The magnet head of our bead processor is a plate, 79 x 116 mm, with 96 rods below it. It hangs from a lift arm behind it, and we need the piece between the two. Users change the head, so its screws must be reached from above and it must return to the same place.

Datum is on the plate's upper face, 36 mm behind its middle; y points back. The plate has M3 threads at (-27, 0), (27, 0) and (0, -54). Two 3 mm dowels stand 3 mm out of it at (9, 0) and (0, -45).

The arm offers an upright face at y = 4, about 27 mm high, with holes for M3 at x = ±20, 5 and 16 mm above the plate. If the lift stalls, 140 N acts up or down at the plate's middle. The area is wiped with alcohol. We make 400 machines a year, with one each.

The load acts 40 mm in front of the arm, so the hanger needs a broad back and a support that reaches past the plate's middle. That makes a T in plan. I mill it from 6061-T6 and anodise it.

The crosspiece is 62 x 8 mm and 27 mm high, to use the whole of the arm's face. A nose 8 mm wide runs forward to y = -60, just past the third screw. In a stall that screw takes 140 x 36 / 54 = 93 N. At the root this gives 93 x 50 / (8 x 27² / 6) = 4.8 MPa. The moment falls toward the tip, so the nose slopes down from 27 to 9 mm. The cutter leaves a 5 mm radius at its root.

The three head screws go in from above, into 6 mm counterbores. The dowels put a changed head back in place. The one at (9, 0) enters a round 3.02 mm hole, 5 mm deep. With the spacing milled to ±0.02 mm in head and hanger the two can differ by 0.04 mm; two round holes would take up only about 0.02 mm of that, and then a changed head would not go on. So the dowel at (0, -45) enters a slot 3.02 mm wide and 4 mm long, 5 mm deep, that points at the dowel at (9, 0). The arm's screws are countersunk into the front face.

CAD program (FreeCAD, mm):

```python
"""Head hanger."""

import FreeCAD as App
import Part
from FreeCAD import Vector

DOWEL_SLIP = 3.02
DOWEL_SLOT = (4, DOWEL_SLIP)  # the second dowel stands in a slot that points at the first, as their spacing varies
HANGER = (62, 8, 27)
NOSE_W = 8
NOSE_L = 60
NOSE_TIP = 9
HEAD_SCREWS, HANGER_SCREWS = [(-27, 0), (27, 0), (0, -54)], [(x, z) for x in (-20, 20) for z in (5, 16)]
HEAD_DOWELS = [(9, 0), (0, -45)]  # they put a changed head back in its place
CLEAR = {2.5: 2.9, 3: 3.4, 4: 4.5, 5: 5.5}  # clearance holes
UP = Vector(0, 0, 1)
DOWN = Vector(0, 0, -1)
FRONT = Vector(0, -1, 0)


def bores(places, d, depth=400, sink=0, way=UP):
    """Holes, to be subtracted; each goes down from its place, in a face that points this way. sink: the diameter of a countersink."""
    holes = []
    for place in places:
        holes.append(Part.makeCylinder(d / 2, depth, Vector(*place), -way))
        if sink:
            holes.append(Part.makeCone(sink / 2, d / 2, (sink - d) / 2, Vector(*place), -way))
    return holes


def slot(place, toward, length, width, depth):
    """A slot, to be subtracted; it goes up from its place in the underside, and points toward another place there."""
    middle = Vector(*place, 0)
    along = (Vector(*toward, 0) - middle).normalize()
    across = Vector(-along.y, along.x, 0) * (width / 2)
    reach = along * ((length - width) / 2)
    near, far = middle - reach, middle + reach
    outline = Part.Wire([
        Part.makeLine(near - across, far - across),
        Part.Arc(far - across, far + along * (width / 2), far + across).toShape(),
        Part.makeLine(far + across, near + across),
        Part.Arc(near + across, near - along * (width / 2), near - across).toShape(),
    ])
    return Part.Face(outline).extrude(UP * depth)


NOSE_FROM, SEATS = -10, (HANGER[2] - 3, HANGER[2] - 3, 8)

w, t, h = HANGER
plate = Part.makeBox(w, t, h, Vector(-w / 2, -t / 2, 0))
nose = Part.makeBox(NOSE_W, NOSE_L, h, Vector(-NOSE_W / 2, -NOSE_L, 0))
body = plate.fuse(nose).removeSplitter()
roots = [
    e for e in body.Edges
    if e.BoundBox.ZLength > h / 2 and abs(e.CenterOfMass.x) < NOSE_W and e.CenterOfMass.y > -t
]
body = body.makeFillet(5, roots)  # the cutter leaves the nose's root round

slope = Part.Face(Part.makePolygon([
    Vector(-NOSE_W, NOSE_FROM, h),
    Vector(-NOSE_W, -NOSE_L, h),
    Vector(-NOSE_W, -NOSE_L, NOSE_TIP),
    Vector(-NOSE_W, NOSE_FROM, h),
]))
body = body.cut(slope.extrude(Vector(2 * NOSE_W, 0, 0)))

holes = []
for (x, y), seat in zip(HEAD_SCREWS, SEATS):
    holes += bores([(x, y, h)], CLEAR[3]) + bores([(x, y, h)], 6, h - seat)
holes += bores([(x, -t / 2, z) for x, z in HANGER_SCREWS], CLEAR[3], sink=6.8, way=FRONT)
holes += bores([(*HEAD_DOWELS[0], 0)], DOWEL_SLIP, 5, way=DOWN)
holes.append(slot(HEAD_DOWELS[1], HEAD_DOWELS[0], *DOWEL_SLOT, 5))
for hole in holes:
    body = body.cut(hole)

result = body
Part.show(result)
```
